- Purpose: insulates one end of a stator tooth from its coil and guides the wire while a needle winds it.
- Datum: stack's end face, z = 0, plus outward; y runs from the motor's axis along the tooth.
- Tooth: 6.6 mm wide, slot floor at y = 32.5, hole of 1.6 mm at y = 34.4. The next teeth stand 30 degrees away, and the needle passes between.
- Slot liners, 0.25 mm film, lie on both flanks and stand out 1.5 mm. They must not creep out.
- Coil: 48 turns of 0.68 mm wire between y = 24.8 and 32, up to 4.2 mm thick.
- Rotor: 22.5 mm radius. A wiring board rests on the part at z = 7.
- Housing: its bore is 73 mm at the narrower end, so the part must stay within 36.5 mm of the motor's axis.
- Mains-fed drive at 220 V, winding at about 125 °C; the material must not feed a flame.
- 480,000 a year.

Wire tension, heat and 480,000 pieces a year lead to a moulding in flame-retardant PA6 with 30% glass.

A plinth 1.6 mm high and 6.4 mm wide stands on the tooth between the two films. Above it the saddle widens to 7.1 mm, the tooth plus both films, so it covers the liners' ends and stops them. Its 0.6 mm corner radii spare the enamel.

Two cheeks, 1.1 mm thick, hold the coil between y = 24.8 and 32. The inner one is 11.2 mm wide and leaves about 1.45 mm to its neighbour for the needle. The outer one is 13 mm wide, because the coil is thickest there, and 7 mm high to carry the board.

A 1.4 mm peg, 2 mm long, locates the part until the coil holds it. The mould parts above the plinth, and plinth and cheeks have 1 degree of draft.

CAD program (build123d, mm):

```python
"""Tooth insulator. It lies on the end of the tooth that points along y; its plinth stands between two liners, and its saddle stops them."""

from build123d import *

TOOTH_W = 6.6
SLOT_FLOOR = 32.5
PEG_D = 1.6
PEG_AT = 34.4
PEG_L = 2
MOULD_PLAY = 0.1  # a side
FILM = 0.25
LINER_LAP = 1.5  # beyond either end of the stack
PLINTH_H = LINER_LAP + MOULD_PLAY
FOOT_TO = 35.6
SADDLE_W = TOOTH_W + 2 * FILM
SADDLE_H = 2.3
SADDLE_R = 0.6
CHEEK_T = 1.1
INNER_CHEEK = (11.2, 5.5)  # width, height
OUTER_CHEEK = (13, 7)
COIL_FROM, COIL_TO = 24.8, 32  # along the tooth
DOWN = (Align.CENTER, Align.CENTER, Align.MAX)


def outline(points, plane=Plane.XY):
    """A closed polygon; a point's third number is the radius of that corner."""
    with BuildSketch(plane) as sketch:
        with BuildLine():
            Polyline(*[p[:2] for p in points], close=True)
        make_face()
        for x, y, radius in (p for p in points if len(p) > 2):
            fillet(sketch.vertices().sort_by_distance((x, y, 0))[0], radius)
    return sketch.sketch


tooth, yoke, foot = TOOTH_W / 2 - MOULD_PLAY, SLOT_FLOOR + MOULD_PLAY, OUTER_CHEEK[0] / 2
side = [(tooth, COIL_FROM - CHEEK_T), (tooth, yoke), (foot, yoke), (foot, FOOT_TO)]
saddle = [(-SADDLE_W / 2, PLINTH_H), (SADDLE_W / 2, PLINTH_H), (SADDLE_W / 2, SADDLE_H, SADDLE_R), (-SADDLE_W / 2, SADDLE_H, SADDLE_R)]
with BuildPart() as insulator:
    extrude(outline([*side, *[(-x, y) for x, y in reversed(side)]], Plane.XY.offset(PLINTH_H)), amount=-PLINTH_H, taper=1)
    extrude(outline(saddle, Plane.XZ.offset(-COIL_FROM + 0.5)), amount=COIL_TO - COIL_FROM + 1, dir=(0, 1, 0))
    for (width, height), y in ((INNER_CHEEK, COIL_FROM - CHEEK_T / 2), (OUTER_CHEEK, COIL_TO + CHEEK_T / 2)):
        with BuildSketch(Plane.XY.offset(PLINTH_H)):
            with Locations((0, y)):
                Rectangle(width, CHEEK_T)
        extrude(amount=height - PLINTH_H, taper=1)
    with Locations((0, PEG_AT)):
        Cylinder(PEG_D / 2 - MOULD_PLAY, PEG_L, align=DOWN)
    chamfer(insulator.edges().group_by(Axis.Z)[0], 0.3)

result = insulator.part
```
